- Holds a depth camera that watches the floor ahead of a moving robot.
- Datum: the top of a level plate, midway between two M4 threads that are 50 mm apart across the robot.
- The camera's back face is centred 46.5 mm forward and 45 mm up. The camera looks forward and 38 degrees below level.
- Camera: 90 x 25 x 25 mm, 75 g, with two M3 threads in its back, 45 mm apart and 5.5 mm deep.
- Its aim must not shift as the robot crosses sills.
- Indoors, behind a closed cover. One in each robot, 3,000 a year.

One bend does it. The camera's back must lean 52 degrees from level to aim it 38 degrees down, so a strip with a flat foot and a leg at that angle puts the camera in place with nothing to adjust.

I take 2 mm steel, 68 mm wide, which covers both screw pairs. The camera weighs 0.74 N and sits about 56 mm up the leg, so the leg sags less than 0.01 mm. A sill may multiply that several times and the picture still stays put.

The foot's holes are 4.5 mm and lie 11 mm from the bend, so an M4 head sits on flat metal. Two 3.4 mm holes take the camera's M3 screws from behind; 6 mm screws reach 4 mm into its threads. The leg ends 10 mm above them.

Laser and press brake need no tooling for so simple a piece. Zinc plating keeps it from rusting.

The part in FreeCAD (millimetres):

```python
"""Camera bracket. y points forward and z up; the brief's datum lies at (0, 121, 846)."""

import FreeCAD as App
import Part
from FreeCAD import Vector

RECESS = ((209, 894), (172, 846), (209, 788))  # y, z of the hollow in the cover through which the camera looks: brow, root, chin; the camera's back is parallel to the line from root to brow
SLIT_UP = 35
TOP_Z = 843
CLEAR = {3: 3.4, 4: 4.5, 5: 5.5, 6: 6.6}
SHEET = 3
THIN = 2
CAMERA_BACK = 31
CAMERA_DROP = 2.2
CAMERA_SCREW_X = 22.5
CAMERA_FEET = [(25, 121), (-25, 121)]


def peg(at, way, d, length):
    """A round bar from at along way."""
    return Part.makeCylinder(d / 2, length, at, way)


def bent(t, start, knee, end):
    """The section of a sheet of thickness t along its middle line, with inside radii of t."""
    a = X.cross((knee - start).normalize())
    b = X.cross((end - knee).normalize())
    middle = (a + b).normalize()
    centre = knee + (a + b) * (1.5 * t / (1 + a.dot(b)))
    inner = [centre - way * t for way in (a, middle, b)]
    outer = [centre - way * (2 * t) for way in (b, middle, a)]
    corners = [start + a * (t / 2), end + b * (t / 2), end - b * (t / 2), start - a * (t / 2)]
    edges = [
        Part.LineSegment(corners[0], inner[0]),
        Part.Arc(*inner),
        Part.LineSegment(inner[2], corners[1]),
        Part.LineSegment(corners[1], corners[2]),
        Part.LineSegment(corners[2], outer[0]),
        Part.Arc(*outer),
        Part.LineSegment(outer[2], corners[3]),
        Part.LineSegment(corners[3], corners[0]),
    ]
    return Part.Face(Part.Wire([e.toShape() for e in edges]))


def holes(d, places, z=0, depth=1000):
    return [peg(Vector(x, y, z), Z, d, depth) for x, y in places]


X = Vector(1, 0, 0)
Z = Vector(0, 0, 1)
BROW = (Vector(0, *RECESS[0]) - Vector(0, *RECESS[1])).normalize()
INWARD = X.cross(BROW)
SLIT_PLANE = App.Placement(Vector(0, *RECESS[1]) + BROW * SLIT_UP, App.Rotation(X, BROW, INWARD))  # its z points into the robot

tip, z = SLIT_PLANE.multVec(Vector(0, 8, CAMERA_BACK + THIN / 2)), TOP_Z + SHEET + THIN / 2
knee = tip - BROW * ((tip.z - z) / BROW.z)

section = bent(THIN, Vector(0, CAMERA_FEET[0][1] - 9, z), knee, tip)
bracket = section.translated(Vector(-34, 0, 0)).extrude(Vector(68, 0, 0))
screws = [peg(SLIT_PLANE.multVec(Vector(s * CAMERA_SCREW_X, -CAMERA_DROP, CAMERA_BACK - 1)), INWARD, CLEAR[3], 4) for s in (1, -1)]
for hole in holes(CLEAR[4], CAMERA_FEET) + screws:
    bracket = bracket.cut(hole)

result = bracket
Part.show(result)
```
